- Closes a folding quadcopter's body from above, keeps the hinge pins in and carries the canopy.
- Datum: craft's centre on the floor, nose −y, z up; mm.
- Lower body: seam z 6.5, lobes radius 7.8 at radius 22 on the diagonals, 1 high lip set in 0.5. Screws 1.4×6 from below at (±15.7, ±8), heads at z 7.5. Battery bay 23.4×43.8, top z 13.2.
- Four arms on the diagonals: roots 7.6 wide, pins 1.5×12 at radius 23, z 15.5, in towers 12.2 wide and up to z 17.4. Folded upright, an arm's back reaches radius 20, held there with 17 N mm.
- Canopy 17 wide, foot z 24.8, rear end y 2.6. Under it a Wi-Fi board, underside z 20.3, giving off 0.9 W, screws at (0, −15) and (0, −1).
- Camera flange 11.6 square at the nose, centre z 18.
- Switch 3.7×8.5 at y 17.8.
- Flight board under the deck: z 14.6 to 15.4, 24 wide, y −19.4 to 22.6, with ears to x ±16.4. Its camera plug at y 6 reaches z 21.3.
- 100,000 a year.

The main job is to trap four pins without adding a part. Cheeks beside each hinge stand 6.15 mm from the arm's middle plane, 0.15 mm beyond the pin's ends, so a pin can't leave once the body is closed.

The piece is moulded in ABS with 1.1 mm walls. The hinge slots are 8 mm wide, 0.2 mm clear of the arm on each side, and open downward and outward. The mould's core can therefore reach out through them, but the top of a fully round screw boss beside each would jut 0.15 mm into the slot and catch the core. The bosses are cut flush with the slots' walls, which leaves at least 0.7 mm beside the screw's hole; the slots need no slide. Nor do the vents in the side blocks, which start at z 12.3, just below the ceiling's slope. From z 13 each would leave a ledge 0.5 mm wide under its outer end, which would lock the core.

A block at radius 20 mm stops the folded arm. Its face ends 3.8 mm above the pin, so 17 N mm presses on it with about 4.5 N.

Two rails, 2.4 mm wide, carry the canopy. The Wi-Fi board stands on two 0.8 mm stand-offs over a 12 x 9 mm window in the deck, and slots in the block behind let its warm air out. The horns and fins at the tail are styling.

The model, in CadQuery:

```python
"""Upper body."""

from math import radians, tan
import cadquery as cq

SIDES = (-1, 1)
WALL = 1
DRAFT, LEAST_DRAFT = 1, 0.6
PLAY = 0.1
ARM_ANGLES = (225, 315, 45, 135)
HINGE_X, HINGE_Z = 23, 15.5
PILOT_D = 1.1
CLEAR_D = 1.6
LONG_SCREW = 6
BOSS_D = 3.1
SEAT = 1  # the floor under a screw's head
ROOT_HALF = 3.8
ROOT_TOP = 18.5
PIN_L = 12
SPLIT_Z = 6.5
LOBE_TOP = 12.8
SHOULDER_Z = 15.5
DECK_Z = 19.5
BODY_WALL = 1.1
LOBE_X, LOBE_R, LOBE_SLOPE = 22, 8.5, 43
WAIST, BASE, NOSE = (19.5, 11), (12.7, 23.2), (10, 24)  # half sizes in plan
BASE_TOP = 14.5
NOSE_SEAM_X = 7.5
NOSE_SEAM = 0.3
HUMP = ((7.7, -23.1), (7.7, -21), (13.7, -15), (13.7, 15), (7.7, 21), (6, 23.9))
CHEEK = ((18.5, 10), (28.2, 10), (28, 12.6), (25.7, 17.5), (18.7, 17.5))
CHEEK_HALF, SLOT_HALF, SADDLE_HALF = 7.3, ROOT_HALF + 0.2, PIN_L / 2 + PLAY
STOP_X = HINGE_X - (ROOT_TOP - HINGE_Z)  # the folded arm's back lies here
STOP_BLOCK = ((12.5, 14), (STOP_X + PLAY, 14), (STOP_X, DECK_Z - 0.2), (12.5, DECK_Z - 0.2))
EYE_R, LIP_Z = 1.9, 11
HINGE_SLOT = ((13, 5), (32, 5), (31, DECK_Z + 1), (STOP_X, DECK_Z + 1), (STOP_X, 17.5), (13.3, 17.5))  # runs in under the stop as a way for the leads
SADDLE_ROOM = ((19.8, 5), (31.5, 5), (31, LIP_Z + PLAY), (HINGE_X + EYE_R + 0.3, LIP_Z + PLAY), (HINGE_X + EYE_R + 0.15, 18), (20.4, 18))
LOBE_END = ((26.6, 5), (31.5, 5), (31, LIP_Z + PLAY), (26.7, LIP_Z + PLAY))  # the lobe's wall ends square
SIDE_BLOCK, SIDE_HALF = ((9, SPLIT_Z), (20.7, SPLIT_Z), (20.5, 14), (15.4, 20.7), (9, 19)), 4.2
SIDE_GROOVES = (-1.7, 1.7)
VENT = ((13.8, 12.3), (18.2, 12.3), (18, 15.6), (13.9, 18))  # starts below the ceiling's slope, so that no ledge locks the core
SPINE_HALF, SPINE_FRONT, SPINE_BACK, SPINE_TOP, SPINE_WALL, SPINE_BEVEL = 10, -18, 9.5, 24.8, 2.4, 1.5
DECK_WINDOW, SPINE_VENT = (6, 4.5), (1.8, 20.8)  # half sizes; width and sill: air rises under the Wi-Fi board and leaves at the back
HORN = ((SPINE_BACK - 1, 19), (16.2, 19), (16, 23.6), (SPINE_BACK - 1, 24.3))  # y, z
HORN_X = (5.4, 9.6)
TAIL_FIN = ((15, 19), (21.4, 19), (21.2, 20), (15, 23.6))
STRUT, STRUT_Y = ((9, 19), (13.4, 19), (10, 23.4), (9, 23.4)), 12.2
FIN_HALF, HORN_POCKET = 0.7, (1.1, 1.9)
BODY_SCREW = (15.7, 8, 7.5)  # x, y, height of the head's seat
CANOPY_BACK = 2.6
LENS_Z = 18
ROOF_HALF = 8.5
CANOPY_VENTS = (-3.4, 0, 3.4)
JOWL = ((-24.4, BASE_TOP), (-22.6, BASE_TOP), (-21.2, 16.2), (-21.1, DECK_Z + PLAY), (-18.7, DECK_Z + PLAY), (-18.6, 25.4), (-24.4, 25.4))
BEZEL_FLANGE = 11.6
NOTCH_HALF = 3
VIDEO_Y = -8
VIDEO_Z = 20.3
VIDEO_SCREWS = (-15, -1)
BAY = (10.6, 20.8)
BAY_ROOM = 0.2
SWITCH_Y = 17.8
SWITCH = (3.7, 8.5, 3.5)


def oblong(half_x, half_y, z, x=0, y=0):
    """A level rectangle, ready to extrude."""
    return cq.Workplane("XY", origin=(x, y, z)).rect(2 * half_x, 2 * half_y)


def disc(x, y, z, diameter):
    return cq.Workplane("XY", origin=(x, y, z)).circle(diameter / 2)


def rib(points, half, base, y=0, draft=DRAFT):
    """A rib with the outline (x, z), which is 2 * half thick at the height base and thinner above."""
    flanks = [
        cq.Wire.makePolygon(
            [cq.Vector(x, y + s * (half - (z - base) * tan(radians(draft))), z) for x, z in points],
            close=True,
        )
        for s in SIDES
    ]
    return cq.Workplane(obj=cq.Solid.makeLoft(flanks))


def fore_rib(points, half, base, x=0, draft=DRAFT):
    """The same for a rib that runs along y."""
    return rib(points, half, base, -x, draft).rotate((0, 0, 0), (0, 0, 1), 90)


def at_corners(part):
    corners = cq.Workplane("XY")
    for angle in ARM_ANGLES:
        corners = corners.union(part.rotate((0, 0, 0), (0, 0, 1), angle))
    return corners


def footprint(inset, z):
    """The outlines whose union is the body's plan: waist, base and four lobes."""
    waist, base = (oblong(x - inset, y - inset, z) for x, y in (WAIST, BASE))
    lobes = cq.Workplane("XY", origin=(0, 0, z)).polarArray(LOBE_X, 45, 360, 4).circle(LOBE_R - inset)
    return waist, base, lobes


def hull(inset):
    """The upper body's skirt, lobes, hump and side blocks; with an inset, the room inside them."""
    foot = SPLIT_Z - inset
    narrowing = lambda z: inset + (z - SPLIT_Z) * tan(radians(DRAFT))
    knee = LOBE_TOP - 0.4 * inset
    waist, base, lobes = footprint(narrowing(foot), foot)
    shape = base.extrude(BASE_TOP - inset - foot, taper=DRAFT)
    for outline in (waist, lobes):
        shape = shape.union(outline.extrude(knee - foot, taper=DRAFT))
    waist, _, lobes = footprint(narrowing(knee), knee)
    for outline in (waist, lobes):
        shape = shape.union(outline.extrude(SHOULDER_Z - inset - knee, taper=LOBE_SLOPE))
    hump = [(x - inset * 0.9, y - inset * (0.9 if abs(y) > 22 else 0.5) * y / abs(y)) for x, y in HUMP]
    shape = shape.union(
        cq.Workplane("XY", origin=(0, 0, foot))
        .polyline([*hump, *((-x, y) for x, y in reversed(hump))])
        .close()
        .extrude(DECK_Z - inset - foot, taper=DRAFT)
    )
    (x0, _), (x1, _), (x2, z2), (x3, z3), (x4, z4) = SIDE_BLOCK
    block = ((x0, foot), (x1 - inset, foot), (x2 - inset, z2 - 0.7 * inset), (x3 - 0.6 * inset, z3 - 1.3 * inset), (x4, z4 - inset))
    for s in SIDES:
        shape = shape.union(rib([(s * x, z) for x, z in block], SIDE_HALF - inset, LOBE_TOP))
    return shape


def hinge_room():
    """What the arm's root, the pin and the hinge tower take out of one corner of the upper body."""
    return (
        rib(HINGE_SLOT, SLOT_HALF, CHEEK[-1][1])
        .union(rib(SADDLE_ROOM, SADDLE_HALF + PLAY / 2, HINGE_Z))
        .union(rib(LOBE_END, CHEEK_HALF + PLAY, LIP_Z))
    )


def upper_body_room():
    """All of the upper body's inside, with the openings that reach out from it."""
    room = hull(BODY_WALL).union(at_corners(hinge_room()))
    # room for the corners of the battery bay
    room = room.union(
        oblong(BAY[0] + BODY_WALL + BAY_ROOM, BASE[1] - BODY_WALL, SPLIT_Z)
        .extrude(BASE_TOP - BODY_WALL - SPLIT_Z, taper=DRAFT)
    )
    # the way for the camera lead, under the spine's rear block
    room = room.union(
        oblong(
            SPINE_HALF - SPINE_WALL,
            (SPINE_BACK - WALL - CANOPY_BACK + 0.6) / 2,
            DECK_Z - 1.5,
            y=(SPINE_BACK - WALL + CANOPY_BACK - 0.6) / 2,
        ).extrude(SPINE_TOP - WALL - DECK_Z + 1.5, taper=DRAFT)
    )
    for s in SIDES:
        room = room.union(rib([(s * x, z) for x, z in VENT], SIDE_HALF + 0.3, SHOULDER_Z))
    return room


def camera_notch():
    """The notch for the bezel's flange and the camera, under the canopy."""
    return oblong(
        BEZEL_FLANGE / 2 + 0.2, NOTCH_HALF, LENS_Z - BEZEL_FLANGE / 2 - PLAY, y=JOWL[4][0] - NOTCH_HALF
    ).extrude(9, taper=-LEAST_DRAFT)


screw_x, screw_y, seat = BODY_SCREW
body = hull(0).union(oblong(*NOSE, SPLIT_Z).extrude(BASE_TOP - SPLIT_Z, taper=LEAST_DRAFT))
for s in SIDES:
    body = body.cut(
        oblong(NOSE_SEAM, 2 * NOSE_SEAM, BASE_TOP, s * NOSE_SEAM_X, -NOSE[1])
        .extrude(-(BASE_TOP - SPLIT_Z), taper=LEAST_DRAFT)
    )
cheeks = (
    rib(CHEEK, CHEEK_HALF, SHOULDER_Z)
    .intersect(disc(LOBE_X, 0, SPLIT_Z, 2 * LOBE_R - 0.2).extrude(DECK_Z, taper=DRAFT))
    .union(rib(STOP_BLOCK, SLOT_HALF + WALL, SHOULDER_Z))
)
body = body.union(at_corners(cheeks))

# spine: two rails beside the canopy, a rear block, and two horns with their struts
body = body.union(
    oblong(SPINE_HALF, (SPINE_BACK - SPINE_FRONT) / 2, DECK_Z - 0.5, y=(SPINE_BACK + SPINE_FRONT) / 2)
    .extrude(SPINE_TOP - DECK_Z + 0.5, taper=3 * DRAFT)
)
body = body.cut(
    oblong(SPINE_HALF - SPINE_WALL, 12, DECK_Z, y=CANOPY_BACK + PLAY - 12)
    .extrude(SPINE_TOP - DECK_Z + 1, taper=-LEAST_DRAFT)
)
bevel = ((SPINE_FRONT - 1, SPINE_TOP - SPINE_BEVEL - 1), (SPINE_FRONT + SPINE_BEVEL + 1, SPINE_TOP + 1), (SPINE_FRONT - 1, SPINE_TOP + 1))
(x2, z2), (x3, z3) = SIDE_BLOCK[2:4]
groove = ((x2 - 0.9, z2 + 0.75), (x2 + 0.5, z2 + 0.75), (x3 + 0.6, z3 + 0.5), (x3 + 0.4, z3 - 1))
for s in SIDES:
    body = (
        body.cut(fore_rib(bevel, SPINE_WALL / 2, SPINE_TOP, s * (ROOF_HALF + SPINE_WALL / 2)))
        .union(fore_rib(HORN, (HORN_X[1] - HORN_X[0]) / 2, DECK_Z, s * sum(HORN_X) / 2))
        .union(rib([(s * x, z) for x, z in STRUT], FIN_HALF, DECK_Z, STRUT_Y))
        .union(fore_rib(TAIL_FIN, FIN_HALF, DECK_Z, s * (HORN_X[0] + 0.4)))
        .cut(
            oblong(*HORN_POCKET, SPINE_TOP, s * sum(HORN_X) / 2, STRUT_Y + 0.4)
            .extrude(-(SPINE_TOP - DECK_Z - 1), taper=DRAFT)
        )
    )
    for y in SIDE_GROOVES:
        body = body.cut(rib([(s * x, z) for x, z in groove], 1, z2, y, -DRAFT))

body = body.cut(upper_body_room())
hinge_rooms = at_corners(hinge_room())
for x, y in ((s * screw_x, t * screw_y) for s in SIDES for t in SIDES):  # bosses, cut flush with the hinge slots' walls to let the core out
    boss = (
        disc(x, y, SHOULDER_Z - 0.7, BOSS_D)
        .extrude(-(SHOULDER_Z - 0.7 - seat - SEAT), taper=LEAST_DRAFT)
        .cut(hinge_rooms)
    )
    body = body.union(boss).cut(disc(x, y, seat + SEAT, PILOT_D).extrude(LONG_SCREW - SEAT + 0.6))
for y in VIDEO_SCREWS:  # stand-offs under the Wi-Fi board
    body = body.union(disc(0, y, DECK_Z, BOSS_D + 0.8).extrude(VIDEO_Z - DECK_Z, taper=5 * DRAFT))
    body = body.cut(disc(0, y, VIDEO_Z, CLEAR_D).extrude(-2))
body = body.cut(oblong(*DECK_WINDOW, DECK_Z, y=VIDEO_Y).extrude(-BODY_WALL))
for x in CANOPY_VENTS:
    body = body.cut(
        oblong(SPINE_VENT[0] / 2, WALL, SPINE_VENT[1], x, SPINE_BACK - 0.4)
        .extrude(SPINE_TOP - SPINE_VENT[1], taper=-DRAFT)
    )
body = body.cut(camera_notch())
body = body.cut(
    oblong((SWITCH[0] + 0.6) / 2, (SWITCH[1] + 0.6) / 2, DECK_Z, y=SWITCH_Y).extrude(-BODY_WALL)
)

result = body
```
